When a user hangs upside down on an inversion table, the insteps rest on two padded holders. This rod carries both.

Measured from the rod's middle:
- It is welded through a post 20 mm wide, which has a 22.25 mm hole.
- The holders have a 22.3 mm bore, are centred at 96.5 mm on each side, and end at 141.5 mm. They slide on from the ends after painting and must turn by hand.
- Each holder has a lug from 134.5 to 141.5 mm. Something on the rod must stand in its way there, to limit the turning and keep the holder on.
- The ends need room for soft caps, 10 mm deep.
- Load: 667 N across the rod at each holder's centre. It must stay elastic at three times that.
- 10,000 a year.

Post and holders fix the outside at 22 mm; wall and steel remain to be chosen. Each foot bends the rod at the post's face with 667 N × 86.5 mm = 58 Nm. A tube with a 2.5 mm wall has 673 mm³ and sees 86 MPa. S235 would yield at 2.7 times the load, short of the three asked for. S355 reaches 4.1.

A 5 mm hole goes right through the tube at 137.5 mm on each side, level with the holder's lug. A spring pin driven in after the holder, and left standing proud, both stops the turning and keeps the holder on. The holes lie outboard of the load, where nothing bends the rod.

The tube is 312 mm long, which leaves 14.5 mm beyond each holder for the cap. It is sawn and drilled, and its ends are masked from powder so that the holders still slide on and turn.

CAD program (FreeCAD, mm):

```python
"""Instep rod."""

import FreeCAD as App
import Part
from FreeCAD import Vector

BOOM = 32
ROD_D = 22
ROD_WALL = 2.5
ROD_PIN = 5
INSTEP_END = 156
RIM_W = 76
CARRIER_IN = 80
CUP_X = BOOM / 2 + 0.5 + CARRIER_IN
PIN_X = CUP_X + RIM_W / 2 + 0.5 + ROD_PIN / 2

pins = [
    Part.makeCylinder(ROD_PIN / 2, 2 * ROD_D, Vector(0, -ROD_D, z), Vector(0, 1, 0))
    for z in (-PIN_X, PIN_X)
]

base = Vector(0, 0, -INSTEP_END)
rod = Part.makeCylinder(ROD_D / 2, 2 * INSTEP_END, base)
rod = rod.cut(Part.makeCylinder(ROD_D / 2 - ROD_WALL, 2 * INSTEP_END, base))
for pin in pins:
    rod = rod.cut(pin)

result = rod
Part.show(result)
```
